The upper plate of a six-rotor drone's hub ties six arms together inside a dome of 428 mm bore, 40 a year. From the centre, x forward, the arm clamps' M3 bolts pass at radii 140 and 198 mm, 23 mm either side of arms at 30, 90 … 330°, M4 spacer screws at (±114.3, ±143.8) and (±95.7, ±172.2), and 1.52 mm webs across radius 189 mm at 60, 120, 240 and 300°, their 12 mm tabs 62 mm off centre. It carries battery trays (M3 at ±77, ±100; 20 mm straps 25.3 mm either side), a fuse (M3 at −94 ± 13.5, 64), dampers with 6 mm necks at (±56, ±56), a power board (standoffs at 102 ± 31, ±37) and 16 mm grommets at (−100, 0) and (−116, ±28), lets a 5 mm battery lead down at (−92, −150) and a 129 mm board out at the centre, and feels 64 N of lift from each rotor 725 mm out.

Everything here is a hole in one plane, so the plate is laser-cut from 1.52 mm 6061-T6 and anodised, with no bends. A disc of 208 mm radius leaves 6 mm to the dome.

Lift tips each arm about its two clamps, 58 mm apart. The outer one pushes up with 64 × 585 / 58 = 646 N, so the metal round its bolts stays whole. Weight comes out elsewhere: a 36 × 30 mm window over each arm, between its four bolts, and nine more under and between the fittings, all with 10 mm corner radii. The battery lead drops through the window at (−72, −145), only 3 mm from its edge, and on bare metal shaking could chafe it through to the plate. So a rubber edging strip, 140 mm long, goes all round that window before the lead goes in.

The central hatch is 134 mm, which leaves room for an edging strip round the 129 mm board. Web slots have 0.25 mm of play, so that four webs find their places together. Strap slots are 25 × 3 mm. Clinch nuts and standoffs press into 4.2 mm holes, so nobody has to hold a nut under the plate.

The part in CadQuery (millimetres):

```python
"""Deck plate."""

import math
import cadquery as cq

ARM_ANGLES = [-30 + 60 * k for k in range(6)]
CORNERS = [(1, 1), (-1, -1), (1, -1), (-1, 1)]
THIN = 1.52
CLEAR = {3: 3.4, 4: 4.5, 5: 5.5}
CLINCH = {3: (4.2, 6.3, 1.5)}  # shank, body, height
STANDOFF_D = 4.2
GROMMET_HOLE = 16
DECK_R = 208
ROOT_CLAMP_RADII = [140, 198]
ROOT_BOLT_Y = 23
WEB_ANGLES = [60, 120, 240, 300]
WEB_R = 189
WEB_TAB = 12
WEB_TAB_AT = 62
WEB_PLAY = 0.25
HATCH_D, DECK_GROMMETS = 134, [(-100, 0), (-116, 28), (-116, -28)]  # the distribution board lifts out through the hatch
DECK_WINDOWS = [(105, 0, 48, 52), *[(40 * a, 100 * b, 44, 30) for a, b in CORNERS],
                *[(72 * a, 145 * b, 52, 26) for a, b in CORNERS]]  # x, y, long, wide; an edging strip lines the one at (-72, -145) for the battery lead
DECK_ARM_WINDOW = (169, 36, 30)  # radius, long, wide
WINDOW_R = 10
TRACK = 520
LEG_TOP_X, LEG_TOP_Y = 105, 158  # under the hub's webs
LEG_SCREW_Y = 17
LEG_AZIMUTH = math.degrees(math.atan2(TRACK / 2 - LEG_TOP_Y, TRACK / 2 - LEG_TOP_X))
STRAP_W = 20
STRAP_T = 1.5
MODULE_X = 102
MODULE_HOLES = [(31 * a, 37 * b) for a, b in CORNERS]
BATTERY_SIZE = (138, 44, 42)
BATTERY_Y = 100
BATTERY_TRAY_WALL = 2
BATTERY_SCREW_X = 77
BATTERY_STRAP_Y = BATTERY_SIZE[1] / 2 + BATTERY_TRAY_WALL + 0.5
DAMPERS_AT = [(56 * a, 56 * b) for a, b in CORNERS]
DAMPER_NECK = 6
FUSE_AT = (-94, 64)
FUSE_SCREW_X = 13.5


def polar(radius, degrees):
    return radius * math.cos(math.radians(degrees)), radius * math.sin(math.radians(degrees))


def turned(point, degrees):
    """A point of the plane, turned about the origin."""
    c, s = polar(1, degrees)
    return point[0] * c - point[1] * s, point[0] * s + point[1] * c


def window(long, wide):
    return cq.Workplane("XY").box(long, wide, THIN, centered=(True, True, False)).edges("|Z").fillet(WINDOW_R)


ROOT_BOLTS = [turned((r, ROOT_BOLT_Y * s), a) for a in ARM_ANGLES for r in ROOT_CLAMP_RADII for s in (1, -1)]
SPACERS_AT = [((LEG_TOP_X + x) * a, (LEG_TOP_Y + y) * b)
              for x, y in (turned((0, s * LEG_SCREW_Y), LEG_AZIMUTH) for s in (-1, 1)) for a, b in CORNERS]
WEB_SLOTS = [(WEB_R, WEB_TAB_AT * s) for s in (1, -1)]
DECK_NUTS = [(BATTERY_SCREW_X * a, BATTERY_Y * b) for a, b in CORNERS] + [(FUSE_AT[0] + FUSE_SCREW_X * s, FUSE_AT[1]) for s in (1, -1)]
MODULE_STANDOFFS = [(MODULE_X + x, y) for x, y in MODULE_HOLES]

plate = cq.Workplane("XY").circle(DECK_R).extrude(THIN)

for x, y, long, wide in DECK_WINDOWS:
    plate = plate.cut(window(long, wide).translate((x, y, 0)))

arm_window = window(*DECK_ARM_WINDOW[1:]).translate((DECK_ARM_WINDOW[0], 0, 0))
for angle in ARM_ANGLES:
    plate = plate.cut(arm_window.rotate((0, 0, 0), (0, 0, 1), angle))

plate = (
    plate.pushPoints([(0, BATTERY_Y * a + (BATTERY_STRAP_Y + STRAP_T / 2) * b) for a, b in CORNERS])
    .slot2D(STRAP_W + 5, 2 * STRAP_T)
    .cutBlind(THIN)
)

web_slots = cq.Workplane("XY").pushPoints(WEB_SLOTS).rect(THIN + WEB_PLAY, WEB_TAB + WEB_PLAY).extrude(THIN)
for angle in WEB_ANGLES:
    plate = plate.cut(web_slots.rotate((0, 0, 0), (0, 0, 1), angle))

for size, spots in [(CLEAR[3], ROOT_BOLTS), (CLEAR[4], SPACERS_AT), (DAMPER_NECK, DAMPERS_AT),
                    (CLINCH[3][0], DECK_NUTS), (STANDOFF_D, MODULE_STANDOFFS), (GROMMET_HOLE, DECK_GROMMETS), (HATCH_D, [(0, 0)])]:
    plate = plate.pushPoints(spots).circle(size / 2).cutBlind(THIN)

result = plate
```
